- Swings a robot thumb up and down. It is fixed to the thumb's carrier, and a worm on the thumb's root drives it. 300 a year.
- Datum: the wheel's axis, 0° toward the carrier's far end.
- Worm: hardened steel, module 0.7, one start, right-hand, 8 mm pitch diameter, 5° lead angle, 13.8 mm from the axis. Ratio 28:1. It meets the wheel between 133 and 193°.
- Carrier: two cheeks, 1.5 mm thick and 8.6 mm wide, one on each side, 3 mm apart. Through both go a 3 mm pin on the axis and a 2.5 mm pin at 6.2 mm, 0°.
- Slot for wheel and cheeks together: 6.2 mm wide.
- Angle magnet, 3 × 1.5 mm, at radius 6.6 mm, 163°, flush with one face.
- A rubber boot surrounds the joint, so keep clear of it wherever no teeth are needed.
- Torque: 3.5 N m at peak.

The worm's middle travels round only 60° of the rim, and the boot needs the space beyond the mesh. The wheel is therefore a sector with 9 of its 28 teeth, which run on by 24° or more past each end of travel. It is hobbed in phosphor bronze to run against the steel worm.

The rim is 6 mm wide. At peak the tooth force is 3.5 N m / 9.8 mm = 357 N, or 56 MPa across one tooth. Where the cheeks lie, each face is cut back by 1.5 mm. They sink in flush, and the stack stays 6 mm wide in its 6.2 mm slot.

The axis' pin alone would let the wheel slip round. A heel of 2.5 mm radius reaches to the second pin, which takes 3.5 N m / 6.2 mm = 565 N: 75 MPa on the 3 mm web.

That pin's hole is drilled and reamed through cheek, wheel and cheek together. Holes made piece by piece could miss each other by more than a press fit allows. The magnet's seat lies outside the cheeks.

CAD program (FreeCAD, mm):

```python
"""Swing worm wheel."""

import math
import FreeCAD as App
import Part
from FreeCAD import Vector

MODULE = 0.7
BACKLASH = 0.03
WORM_D = 8
THUMB_WHEEL = (28, 6)
LEAD = math.pi * MODULE
LEAD_ANGLE = math.degrees(math.atan(MODULE / WORM_D))
PRESS = 0.02
MAGNET = (3, 1.5)
MAGNET_SEAT = 3.1
JOINT_PIN = 3
WHEEL_PIN = 2.5
JOINT_HOLE = JOINT_PIN - PRESS
WHEEL_HOLE = WHEEL_PIN - PRESS
SWING_RANGE = (-33, 27)
SWING_Y, FLEXION_AT, WHEEL_PIN_R, HEEL_R, WHEEL_MAGNET_R = 3, (-3.3, 31.3), 6.2, 2.5, 6.6
SECTOR_SPARE = 26  # degrees of teeth beyond each end of the worm's travel, before that end moves to the nearest gap between teeth; the rest is left to the rubber boot
CHEEK_X = (1.5, 3)
CHEEK_R = 4.3


def polar(r, angle, centre=(0, 0)):
    return Vector(centre[0] + r * math.cos(math.radians(angle)), centre[1] + r * math.sin(math.radians(angle)), 0)


def direction(a, b):
    return math.degrees(math.atan2(b[1] - a[1], b[0] - a[0]))


def line(a, b):
    return Part.LineSegment(a, b).toShape()


def arc(a, b, c):
    return Part.Arc(a, b, c).toShape()


Z = Vector(0, 0, 1)


def steps(start, end, count):
    return [start + (end - start) * k / count for k in range(count + 1)]


def centres(wheel):
    return (wheel[0] * MODULE + WORM_D) / 2


def gear_rim(teeth, width):
    """Involute teeth that lean at the worm's lead angle; a tooth points along +x in the middle plane. The hob cuts no throat."""
    r, pressure = MODULE * teeth / 2, math.radians(20)
    base, root = r * math.cos(pressure), r - 1.25 * MODULE

    def involute(a):
        return math.tan(a) - a

    def half(q):
        return math.degrees((LEAD / 2 - BACKLASH) / (2 * r) + involute(pressure) - involute(math.acos(min(1, base / q))))

    twist, edges = math.degrees(width * math.tan(math.radians(LEAD_ANGLE)) / r), []
    for middle in steps(-twist / 2, 360 - twist / 2, teeth)[:-1]:
        up, down, after = ([polar(q, middle + turn + way * half(q)) for q in (root, r, r + MODULE)] for way, turn in ((-1, 0), (1, 0), (-1, 360 / teeth)))
        edges += [arc(*up), line(up[-1], down[-1]), arc(*down[::-1]), line(down[0], after[0])]

    spine = Part.Wire([line(Vector(0, 0, 0), Vector(0, 0, width))])
    helix = Part.makeHelix(360 / twist * width, width, 1)
    sweep = Part.BRepOffsetAPI.MakePipeShell(spine)
    sweep.setAuxiliarySpine(helix, False, 0)
    sweep.add(Part.Wire(edges))
    sweep.build()
    sweep.makeSolid()
    return sweep.shape().translated(Vector(0, 0, -width / 2))


SWING_AT = SWING_Y, centres(THUMB_WHEEL)
CARRIER_ANGLE = direction(SWING_AT, FLEXION_AT)
SWING_TRAVEL = (270 - SWING_RANGE[1], 270 - SWING_RANGE[0])


def carrier_wheel_bores():
    """For the axis' pin, the pin that takes the torque, and the magnet, which faces its sensor in the middle of the range."""
    face = THUMB_WHEEL[1] / 2
    magnet_at = polar(WHEEL_MAGNET_R, sum(SWING_TRAVEL) / 2 - CARRIER_ANGLE) + Z * face
    return [
        Part.makeCylinder(JOINT_HOLE / 2, 2 * face + 0.5, Vector(0, 0, face), -Z),
        Part.makeCylinder(WHEEL_HOLE / 2, 2 * CHEEK_X[1] + 0.5, Vector(WHEEL_PIN_R, 0, CHEEK_X[0] + 0.0 if CHEEK_X[0] > face else face), -Z),
        Part.makeCylinder(MAGNET_SEAT / 2, MAGNET[1], magnet_at, -Z),
    ]


def carrier_wheel_blank():
    """A sector that ends between two teeth, with a rebate in each face for a cheek."""
    teeth, width = THUMB_WHEEL
    pitch, root, tip = 360 / teeth, MODULE * (teeth - 2.5) / 2, MODULE * (teeth + 2) / 2
    start, end = ((round((angle - CARRIER_ANGLE) / pitch - 0.5) + 0.5) * pitch for angle in (SWING_TRAVEL[0] - SECTOR_SPARE, SWING_TRAVEL[1] + SECTOR_SPARE))
    lean = math.degrees(math.acos(CHEEK_R / root))
    heel_lean = math.degrees(math.acos((CHEEK_R - HEEL_R) / WHEEL_PIN_R))
    pin = (WHEEL_PIN_R, 0)

    # the tangents of the heel and of the sector cross midway between their points on the hub
    a, b = start - lean, heel_lean
    crossing = polar(CHEEK_R / math.cos(math.radians((b - a) / 2)), (a + b) / 2)
    heel = [polar(HEEL_R, t, pin) for t in (-heel_lean, 0, heel_lean)]
    hub = [polar(CHEEK_R, t) for t in steps(end + lean, 360 - heel_lean, 2)]
    points = [heel[-1], crossing, polar(root, start), *[polar(2 * tip, t) for t in steps(start, end, 3)], polar(root, end), hub[0]]
    edges = [arc(*heel)] + [line(p, q) for p, q in zip(points, points[1:])] + [arc(*hub), line(hub[-1], heel[0])]
    blank = Part.Face(Part.Wire(edges)).extrude(Z * width)
    blank.translate(Z * (-width / 2))

    r = CHEEK_R + 0.15
    rebate = Part.Face(Part.Wire([
        arc(Vector(0, r, 0), Vector(-r, 0, 0), Vector(0, -r, 0)),
        line(Vector(0, -r, 0), Vector(tip, -r, 0)),
        line(Vector(tip, -r, 0), Vector(tip, r, 0)),
        line(Vector(tip, r, 0), Vector(0, r, 0)),
    ]))
    for way in (-1, 1):
        blank = blank.cut(rebate.translated(Z * (way * CHEEK_X[0])).extrude(Z * (way * (width - CHEEK_X[0]))))
    return blank


def make_carrier_wheel():
    wheel = gear_rim(*THUMB_WHEEL).common(carrier_wheel_blank())
    for bore in carrier_wheel_bores():
        wheel = wheel.cut(bore)
    return wheel.removeSplitter()


result = make_carrier_wheel()
Part.show(result)
```
